A servo motor needs a front end that bolts to the machine and holds the shaft's front bearing and oil seal; it sees 1,085 N sideways and 433 N endways at the bearing, 23.3 N m of reaction, and water outside (IP67, except at the shaft, where the seal only keeps out the machine's oil), 12,000 times a year. Measured from the mounting face, the machine side is a 130 mm square with a 110 h7 pilot 6 mm high and four 9 mm holes on a 145 mm circle, on the diagonals; the 52 x 15 mm bearing starts 4 mm behind, and a 40 x 7 mm seal enters from the front. The motor's frame starts 12 mm behind, 128 mm across, with a 114.5 H7 bore 6.5 mm deep; M5 bolts with 8.5 x 5 mm heads pass at (-55, 30) mm and its three quarter turns, seen from the machine with x to the right and y up, and a plate behind the bearing takes four M4 screws on a 62 mm circle, on the diagonals; they enter from the front, with a 7 x 1 mm bonded seal under each 7 x 4 mm head.

The flange must hold pilot, bearing and frame on one axis, so the seats are turned, the holes are drilled and the rest is left as cast. At this volume I die-cast it in A380, with 0.5 mm of stock on the seats, and paint it.

Solid, it would be a 12 mm slab that cools slowly and turns porous. I core it from the front to a 3.5 mm web, with eight ribs between the pilot and the bearing hub. The hub's wall is about 4 mm; 1,085 N over 52 x 15 mm is only 1.4 MPa.

The bearing bore is 14.8 mm deep, so the 15 mm ring stands 0.2 mm proud and the plate behind clamps it. A ring may be 0.12 mm narrow, and a general tolerance of 0.2 mm on the depth could then leave it loose; the depth must be held to +0/-0.1 mm, which keeps at least 0.08 mm proud. A 2 mm shoulder parts bearing and seal. The bolt heads sit in counterbores 5.5 mm deep, 0.5 mm below the face. The rear spigot is 5.5 mm long and carries an O-ring groove. The M5 holes lie outside that ring, so they need no seal. The M4 holes open into the motor, so each has a flat 7.5 mm counterbore for its screw's head and bonded seal.

CAD program (FreeCAD, mm):

```python
"""Front flange. z = 0 is the mounting face and z points to the machine; seen from there, x is to the right and y up."""

import math
import FreeCAD as App
import Part
from FreeCAD import Vector

STOCK = 0.5  # on die-cast faces that are machined
DRAFT = 1.5
CORE_DRAFT = 3
LEAD_IN = 0.5
EDGE_BREAK = 0.3  # on the flange's rims
CAST_BREAK = EDGE_BREAK + STOCK  # beside a machined face, so that the cut runs out in it
SPIGOT_PLAY = 0.05
FLANGE = 130
FLANGE_CORNER = 27
FLANGE_T = 12
FLANGE_FRONT_T = 4
FLANGE_PARTING = EDGE_BREAK - FLANGE_FRONT_T
MOUNT_CIRCLE = 145
MOUNT_HOLE = 9
MOUNT_SINK = 1.5  # depth of the cast countersink behind each
MOUNT_BOSS_R = 8.5
LUG_HALF = 60.5
LUG_R = 12.5
PILOT_D = 110
PILOT_H = 6
PILOT_BORE = 103
WEB_T = 3.5
RIB_T = 3.5  # eight ribs inside the pilot
RIB_TOP = 2.5
FRONT_HUB_D = 60
SEAL_BOSS_D = 48
SPIGOT_L = 5.5
SPIGOT_WALL = 3.8
SIDE_HALF = 37.8
REGISTER_D = 114.5  # the frame's bore
TIE_AT = (-55, 30)  # the other three are quarter turns of it
TIE_SEAT = -5.5
TIE_COUNTERBORE = 9.5
FRONT_BEARING = (25, 52, 15)  # 6205
FRONT_BEARING_Z = -4  # its front face
FRONT_BEARING_BACK = FRONT_BEARING_Z - FRONT_BEARING[2]
SEAL = (25, 40, 7)
SEAL_Z = -2  # its back; it goes in from outside, with its lip toward the machine's oil
SEAL_SHOULDER_D = 35
RETAINER_SCREW_R = 31
RETAINER_SEAT = -4
CLAMP_GAP = 0.2  # the outer ring stands proud of its hub, so the retainer grips it if the bore's depth is held to +0/-0.1
FRAME_O_RING = (111, 2)
O_RING_FROM = 1.4  # from the spigot's shoulder to its groove
SQUEEZED = 0.77  # groove depth over cord
GROOVE_WIDTH = 1.35  # over cord
ORIGIN = Vector(0, 0, 0)
UP = Vector(0, 0, 1)


def polar(r, angle):
    return r * math.cos(math.radians(angle)), r * math.sin(math.radians(angle))


def pinwheel(x, y):
    return [(x, y), (y, -x), (-x, -y), (-y, x)]


def half_section(*points):
    """The face that is revolved about z, from its (radius, z) corners."""
    corners = [Vector(r, 0, z) for r, z in points]
    return Part.Face(Part.makePolygon(corners + corners[:1]))


def lean(depth, angle=CORE_DRAFT):
    return abs(depth) * math.tan(math.radians(angle))


# An outline is a counterclockwise list of its arcs, each (x, y, radius) with a negative radius where it is hollow.
# Neighbouring arcs touch, or a line tangent to both joins them.
def quarter_turns(outline):
    """The outline and its three quarter turns about z."""
    turns = [outline]
    for _ in range(3):
        turns.append([(-y, x, r) for x, y, r in turns[-1]])
    return turns


def beside(centre, distance, radius, side):
    """The point at a radius from the axis and a distance from a centre; side is 1 for counterclockwise of it, -1 for clockwise."""
    reach = math.hypot(*centre)
    swing = math.acos((radius ** 2 + reach ** 2 - distance ** 2) / (2 * radius * reach))
    return polar(radius, math.degrees(math.atan2(centre[1], centre[0]) + side * swing))


def joint_normal(a, b):
    """The outward normal where one arc of an outline passes into the next."""
    dx, dy, dr = b[0] - a[0], b[1] - a[1], a[2] - b[2]
    square = dx ** 2 + dy ** 2
    line = math.sqrt(max(square - dr ** 2, 0))
    if line < 0.001:
        line = 0
    return Vector((dr * dx + line * dy) / square, (dr * dy - line * dx) / square, 0)


def drafted(outline, z, to, angle, blend=0, bevel=0):
    """A prism from z to another level, leaning in all round; blend rounds its far end, or bevel chamfers it."""
    inset = lean(to - z, angle)
    steps = [(0, z), (inset, to)]  # how far the flank has leaned in, and at which level
    if bevel:
        along, across = polar(bevel, angle)
        steps = [(0, z), (inset - across, to - math.copysign(along, to - z)), (inset + bevel, to)]
    following = outline[1:] + outline[:1]
    normals = [joint_normal(a, b) for a, b in zip(outline, following)]
    faces = []
    for i, (x, y, r) in enumerate(outline):
        centre, start, end = Vector(x, y, 0), normals[i - 1], normals[i]
        turn = math.degrees(math.atan2(end.y, end.x) - math.atan2(start.y, start.x))
        next_x, next_y, next_r = following[i]
        line = Vector(next_x - x, next_y - y, 0) + end * (next_r - r)
        for (inset_a, level_a), (inset_b, level_b) in zip(steps, steps[1:]):
            slopes = [Part.makeLine(centre + n * (r - inset_a) + UP * level_a, centre + n * (r - inset_b) + UP * level_b) for n in (start, end)]
            if r > 0:
                faces.append(slopes[0].revolve(centre, UP, turn % 360))
            else:
                faces.append(slopes[0].revolve(centre, UP * -1, -turn % 360))
            if line.Length > 0.0001:
                faces.append(slopes[1].extrude(line))
    ends = []
    for level in (z, to):
        ends.append(Part.Face(Part.Wire([e for face in faces for e in face.Edges if abs(e.CenterOfMass.z - level) < 0.01])))
    skin = Part.makeCompound(faces + ends)
    skin.sewShape()
    prism = Part.Solid(skin.Shells[0])
    if prism.Volume < 0:
        prism.reverse()
    if blend:
        return prism.makeFillet(blend, [e for e in prism.Edges if abs(e.CenterOfMass.z - to) < 0.01])
    return prism


def spigot_outline(d, shoulder, way, cord, play=SPIGOT_PLAY):
    """A spigot's flank from its shoulder to its tip, with the O-ring groove and the lead-in."""
    r, root = (d - play) / 2, d / 2 - SQUEEZED * cord
    steps = [(r, 0), (r, O_RING_FROM), (root, O_RING_FROM), (root, O_RING_FROM + GROOVE_WIDTH * cord), (r, O_RING_FROM + GROOVE_WIDTH * cord),
             (r, SPIGOT_L - LEAD_IN), (r - LEAD_IN, SPIGOT_L)]
    return [(x, shoulder + way * z) for x, z in steps]


TIE_HOLES = pinwheel(*TIE_AT)
MOUNT_HOLES = pinwheel(*polar(MOUNT_CIRCLE / 2, 45))
RETAINER_HOLES = pinwheel(*polar(RETAINER_SCREW_R, 45))
FAR = 95  # a radius outside the casting


def lugs_outline():
    """The rear layer steps in round each mounting hole."""
    side, r = FLANGE / 2 - 0.002, 1.2  # a hair inside the plate's rim, so that their flanks cross cleanly
    quarter = [(side - r, SIDE_HALF - r, r), (LUG_HALF + r, SIDE_HALF + r, -r), (LUG_HALF - LUG_R, LUG_HALF - LUG_R, LUG_R),
               (SIDE_HALF + r, LUG_HALF + r, -r), (SIDE_HALF - r, side - r, r)]
    return sum(quarter_turns(quarter), [])


def boss_outline():
    """The bearing hub with a lobe round each retainer screw."""
    hub, lobe, r = FRONT_HUB_D / 2 + 0.4, 5, 2
    screw = RETAINER_HOLES[0]
    quarter = [(0, 0, hub), (*beside(screw, lobe + r, hub + r, -1), -r), (*screw, lobe), (*beside(screw, lobe + r, hub + r, 1), -r)]
    return sum(quarter_turns(quarter), [])


def pocket_outlines():
    """The eight pockets between the ribs, clear of the hub and the retainer screws."""
    outer, inner, boss, r = PILOT_BORE / 2 - 0.6, FRONT_HUB_D / 2 - 0.5, 5.5, 2
    screw = RETAINER_HOLES[0]
    off = (RIB_T - 0.5) / 2 + r  # from a rib's middle to the centres of the corners beside it
    outer_angle = math.degrees(math.asin(off / (outer - r)))
    inner_angle = math.degrees(math.asin(off / (inner + r)))
    along = RETAINER_SCREW_R + math.sqrt((boss + r) ** 2 - off ** 2)
    pocket = [(*polar(inner + r, inner_angle), r), (*polar(outer - r, outer_angle), r), (0, 0, outer), (*polar(outer - r, 45 - outer_angle), r),
              ((along + off) / math.sqrt(2), (along - off) / math.sqrt(2), r), (*screw, -boss),
              (*beside(screw, boss + r, inner + r, -1), r), (0, 0, -inner)]
    mirrored = [(y, x, radius) for x, y, radius in reversed(pocket)]
    return quarter_turns(pocket) + quarter_turns(mirrored)


def relief_outlines():
    """The four hollows of the mounting face, each from one tie hole to the next and round a mounting hole."""
    outer, flat, inner, r = FLANGE / 2 - WEB_T, LUG_HALF - WEB_T, PILOT_D / 2 + 1.2, 1.2
    tie_boss = MOUNT_BOSS_R - 1
    first_tie, last_tie, mount = TIE_HOLES[2], TIE_HOLES[1], MOUNT_HOLES[0]
    mount_corner = mount[1] - math.sqrt((MOUNT_BOSS_R + r) ** 2 - (flat - r - mount[0]) ** 2)
    tie_corner = last_tie[0] + math.sqrt((tie_boss + r) ** 2 - (flat - r - last_tie[1]) ** 2)
    relief = [(*beside(first_tie, tie_boss + r, outer - r, 1), r), (0, 0, outer),
              (flat + r, math.sqrt((outer + r) ** 2 - (flat + r) ** 2), -r),
              (flat - r, mount_corner, r), (*mount, -MOUNT_BOSS_R), (mount_corner, flat - r, r),
              (tie_corner, flat - r, r), (*last_tie, -tie_boss), (*beside(last_tie, tie_boss + r, inner + r, -1), r),
              (0, 0, -inner), (*beside(first_tie, tie_boss + r, inner + r, 1), r), (*first_tie, -tie_boss)]
    return quarter_turns(relief)


def flange_casting():
    spigot_bore = REGISTER_D / 2 - SPIGOT_WALL
    top, back = PILOT_H + STOCK, -FLANGE_T - STOCK
    corner = FLANGE / 2 - FLANGE_CORNER
    plate = sum(quarter_turns([(corner, corner, FLANGE_CORNER)]), [])
    casting = drafted(plate, FLANGE_PARTING, STOCK, DRAFT, bevel=CAST_BREAK)
    casting = casting.fuse(drafted(plate, FLANGE_PARTING, -FLANGE_FRONT_T, 45)).removeSplitter()
    casting = casting.fuse(drafted(lugs_outline(), FLANGE_PARTING, back, DRAFT, bevel=CAST_BREAK)).removeSplitter()
    # Pilot, spigot and bearing hub
    pilot = half_section((0, top), (PILOT_D / 2 + STOCK, top), (PILOT_D / 2 + STOCK + lean(PILOT_H), 0), (REGISTER_D / 2 + STOCK + lean(SPIGOT_L), back),
                         (REGISTER_D / 2 + STOCK, back - SPIGOT_L), (0, back - SPIGOT_L))
    casting = casting.fuse(pilot.revolve(ORIGIN, UP, 360)).removeSplitter()
    hollow = half_section((0, -FLANGE_T), (spigot_bore - lean(SPIGOT_L), -FLANGE_T), (spigot_bore, back - SPIGOT_L), (0, back - SPIGOT_L))
    casting = casting.cut(hollow.revolve(ORIGIN, UP, 360))
    casting = casting.fuse(drafted(boss_outline(), -FLANGE_T, FRONT_BEARING_BACK - STOCK, CORE_DRAFT)).removeSplitter()
    # The face inside the pilot is sunk, and cored out between the ribs
    sunk = half_section((SEAL_BOSS_D / 2 - CAST_BREAK, top), (PILOT_BORE / 2 + CAST_BREAK, top), (PILOT_BORE / 2, top - CAST_BREAK), (PILOT_BORE / 2 - 0.3, RIB_TOP),
                        (SEAL_BOSS_D / 2 + 0.3, RIB_TOP), (SEAL_BOSS_D / 2, top - CAST_BREAK))
    casting = casting.cut(sunk.revolve(ORIGIN, UP, 360))
    casting = casting.cut([drafted(pocket, RIB_TOP, WEB_T - FLANGE_T, CORE_DRAFT, 1) for pocket in pocket_outlines()])
    # So is the mounting face, between its rim and the bosses
    casting = casting.cut([drafted(relief, STOCK, WEB_T - FLANGE_T, CORE_DRAFT, 0.6) for relief in relief_outlines()])
    # Cored bores
    bore = half_section((0, top), (SEAL[1] / 2 - STOCK, top), (SEAL[1] / 2 - STOCK - 0.4, SEAL_Z + STOCK), (SEAL_SHOULDER_D / 2 - STOCK, SEAL_Z + STOCK),
                        (SEAL_SHOULDER_D / 2 - STOCK - 0.15, FRONT_BEARING_Z - STOCK), (FRONT_BEARING[1] / 2 - STOCK - 0.6, FRONT_BEARING_Z - STOCK),
                        (FRONT_BEARING[1] / 2 - 0.4, FRONT_BEARING_BACK - STOCK), (0, FRONT_BEARING_BACK - STOCK))
    casting = casting.cut(bore.revolve(ORIGIN, UP, 360))
    cores = []
    for x, y in MOUNT_HOLES:
        cores.append(Part.makeCone(3.4, 4.1, FLANGE_T + 2 * STOCK, Vector(x, y, back)))
        cores.append(Part.makeCone(MOUNT_HOLE / 2 + CAST_BREAK, MOUNT_HOLE / 2 + CAST_BREAK - MOUNT_SINK, MOUNT_SINK, Vector(x, y, back)))
    for x, y in TIE_HOLES:
        cores.append(Part.makeCone(3.9, 4.35, -TIE_SEAT, Vector(x, y, TIE_SEAT + STOCK)))
    for x, y in RETAINER_HOLES:
        cores.append(Part.makeCone(1.4, 2.1, RIB_TOP - FRONT_BEARING_BACK + STOCK, Vector(x, y, FRONT_BEARING_BACK - STOCK)))
    return casting.cut(cores).removeSplitter()


def countersink(x, y, r):
    """A 90 degree countersink that has radius r at the mounting face."""
    return Part.makeCone(0, r, r, Vector(x, y, -r))


HUB_FACE = FRONT_BEARING_BACK + CLAMP_GAP
FLANGE_FRONT_CUT = [(PILOT_D / 2 - LEAD_IN, PILOT_H), (PILOT_D / 2, PILOT_H - LEAD_IN), (PILOT_D / 2, 0)]
FLANGE_SPIGOT = spigot_outline(REGISTER_D, -FLANGE_T, -1, FRAME_O_RING[1])
FLANGE_BORES = [(FRONT_BEARING[1] / 2 + LEAD_IN, HUB_FACE), (FRONT_BEARING[1] / 2, HUB_FACE + LEAD_IN), (FRONT_BEARING[1] / 2, FRONT_BEARING_Z),
                (SEAL_SHOULDER_D / 2, FRONT_BEARING_Z), (SEAL_SHOULDER_D / 2, SEAL_Z)]
SEAL_BORE = [(SEAL[1] / 2 + 0.3, PILOT_H), (SEAL[1] / 2, PILOT_H - 1), (SEAL[1] / 2, SEAL_Z)]

flange = flange_casting()
front_cut = half_section((0, PILOT_H), *FLANGE_FRONT_CUT, (FAR, 0), (FAR, 10), (0, 10))
flange = flange.cut(front_cut.revolve(ORIGIN, UP, 360))
rear_cut = half_section((FAR, -FLANGE_T), *FLANGE_SPIGOT, (45, FLANGE_SPIGOT[-1][1]), (45, HUB_FACE), *FLANGE_BORES, *SEAL_BORE[::-1], (0, PILOT_H), (0, -25), (FAR, -25))
flange = flange.cut(rear_cut.revolve(ORIGIN, UP, 360))

holes = []
for x, y in MOUNT_HOLES:
    holes.append(Part.makeCylinder(MOUNT_HOLE / 2, FLANGE_T + 1, Vector(x, y, -FLANGE_T - 1)))
    holes.append(countersink(x, y, MOUNT_HOLE / 2 + EDGE_BREAK))
for x, y in TIE_HOLES:
    holes.append(Part.makeCylinder(2.75, FLANGE_T + 0.1, Vector(x, y, -FLANGE_T - 0.1)))
    holes.append(Part.makeCylinder(TIE_COUNTERBORE / 2, -TIE_SEAT, Vector(x, y, TIE_SEAT)))
    holes.append(countersink(x, y, TIE_COUNTERBORE / 2 + EDGE_BREAK))
for x, y in RETAINER_HOLES:
    holes.append(Part.makeCylinder(2.25, RIB_TOP - FRONT_BEARING_BACK + 1, Vector(x, y, FRONT_BEARING_BACK - 1)))
    holes.append(Part.makeCylinder(3.75, RIB_TOP - RETAINER_SEAT, Vector(x, y, RETAINER_SEAT)))
flange = flange.cut(holes).removeSplitter()

result = flange
Part.show(result)
```
